A robot's turret is turned by an upright gearmotor through an 80-tooth spur gear of module 1.5, 20° pressure angle, on axes 75 mm apart. This part is the driving gear. Heights are from the motor's flange: a base plate ends at 12 mm, the large gear's face runs from 24 to 36, and a bearing of 20 mm bore and 7 mm width sits at 38 to 45 to steady the upper end. The motor's 12 mm shaft ends at 37, with a 4 mm key from 12 to 28. The turret needs 30 Nm, with peaks of 60 Nm when it reverses. The gear runs greased under a cover. Five are needed a year.

The shaft ends below the upper bearing, so the gear itself has to carry the journal. That makes one piece 32 mm long: a hub, the teeth, a 1 mm shoulder and a 19.98 mm journal. The journal slides into the bearing and is held by retaining compound, so assembly puts no force through the balls.

A 75 mm centre distance gives 20 teeth. They are 14 mm long, so the 12 mm gear stays covered if heights vary by a millimetre. At 60 Nm the tooth force is 1 kN, about 170 MPa in bending, which tempered 42CrMo4 takes without hardening.

Hub and shoulder, 22 and 23 mm across, lie below the 26.25 mm root circle, so the hob runs out freely at both ends. The bore is reamed, and its keyway is broached right through. An M4 set screw in the hub, a quarter turn from the key, fixes the height.

CAD program (CadQuery, mm):

```python
"""Slew pinion. With a journal over its teeth, for the upper bearing.

z = 0 is the hub's lower end, 13 above the motor's flange; z points up.
The sizes below also serve other parts of the robot.
"""

import math
import cadquery as cq

SHAFT_BODY = 23
MOTOR_SHAFT = 12
MOTOR_KEY = 4
MOTOR_KEYWAY = 7.8
CLOSE = 0.02  # off a journal that slides into its ring and is held by retaining compound: a thin bearing is pressed by its outer ring only
BEARINGS = {"6804": (20, 32, 7)}
MODULE, BACKLASH, PINION_TEETH = 1.5, 0.1, 20
SLEW_FACE = 12
GEAR_HUB_L = 19
PINION = [(22, GEAR_HUB_L - SLEW_FACE + 3), (MODULE * (PINION_TEETH + 2), SLEW_FACE + 2)]


def close_journal(bearing):
    return BEARINGS[bearing][0] - CLOSE, BEARINGS[bearing][2]


def polar(r, angle, centre=(0, 0)):
    return centre[0] + r * math.cos(math.radians(angle)), centre[1] + r * math.sin(math.radians(angle))


def tooth_gap(module, teeth, backlash, angle=0):
    """The outline of one gap between involute teeth of 20 degrees, about the given angle."""
    pitch_r, pressure = module * teeth / 2, math.radians(20)
    base, root, top = pitch_r * math.cos(pressure), pitch_r - 1.25 * module, pitch_r + 1.3 * module
    involute = lambda r: math.tan(math.acos(min(base / r, 1))) - math.acos(min(base / r, 1))
    half = lambda r: math.degrees(math.pi / 2 / teeth + backlash / 2 / pitch_r + involute(r) - involute(pitch_r))
    low = max(base, root + 0.2 * module)
    flanks = [[polar(r, angle + s * half(r)) for r in (low, (low + top) / 2, top)] for s in (-1, 1)]
    feet = [polar(root, angle + s * (half(low) - math.degrees(0.12 * module / root))) for s in (-1, 1)]
    return (
        cq.Workplane("XY")
        .moveTo(*feet[0])
        .lineTo(*flanks[0][0])
        .threePointArc(flanks[0][1], flanks[0][2])
        .lineTo(*flanks[1][2])
        .threePointArc(flanks[1][1], flanks[1][0])
        .lineTo(*feet[1])
        .close()
    )


PINION_HUB_D, PINION_SET_SCREW = PINION[0][0], 5
(hub_d, hub_l), (teeth_d, teeth_l) = PINION
journal_d, journal_l = close_journal("6804")
length = hub_l + teeth_l + 1 + journal_l

# hub, toothed rim, shoulder and journal
part = (
    cq.Workplane("XY")
    .circle(hub_d / 2)
    .extrude(hub_l)
    .faces(">Z")
    .workplane()
    .circle(teeth_d / 2)
    .extrude(teeth_l)
    .edges("%CIRCLE")
    .edges(cq.selectors.RadiusNthSelector(-1))
    .chamfer(0.5)
    .faces(">Z")
    .workplane()
    .circle(SHAFT_BODY / 2)
    .extrude(1)
    .faces(">Z")
    .edges()
    .chamfer(1 / 3)
    .faces(">Z")
    .workplane()
    .circle(journal_d / 2)
    .extrude(journal_l)
    .faces(">Z")
    .workplane()
    .hole(MOTOR_SHAFT)
    .faces("<Z or >Z")
    .edges()
    .chamfer(0.5)
)

# Tooth 0 stands on +x
gap = tooth_gap(MODULE, PINION_TEETH, BACKLASH).extrude(length)
for k in range(PINION_TEETH):
    part = part.cut(gap.rotate((0, 0, 0), (0, 0, 1), (k + 0.5) * 360 / PINION_TEETH))

# A broached keyway on the +x side of the bore
part = part.cut(cq.Workplane("XY").box(MOTOR_KEYWAY, MOTOR_KEY, length, centered=(False, True, False)))

# M4 set screw
part = part.cut(cq.Workplane("XZ", origin=(0, PINION_HUB_D / 2, PINION_SET_SCREW)).circle(4 / 2).extrude(6))

result = part
```
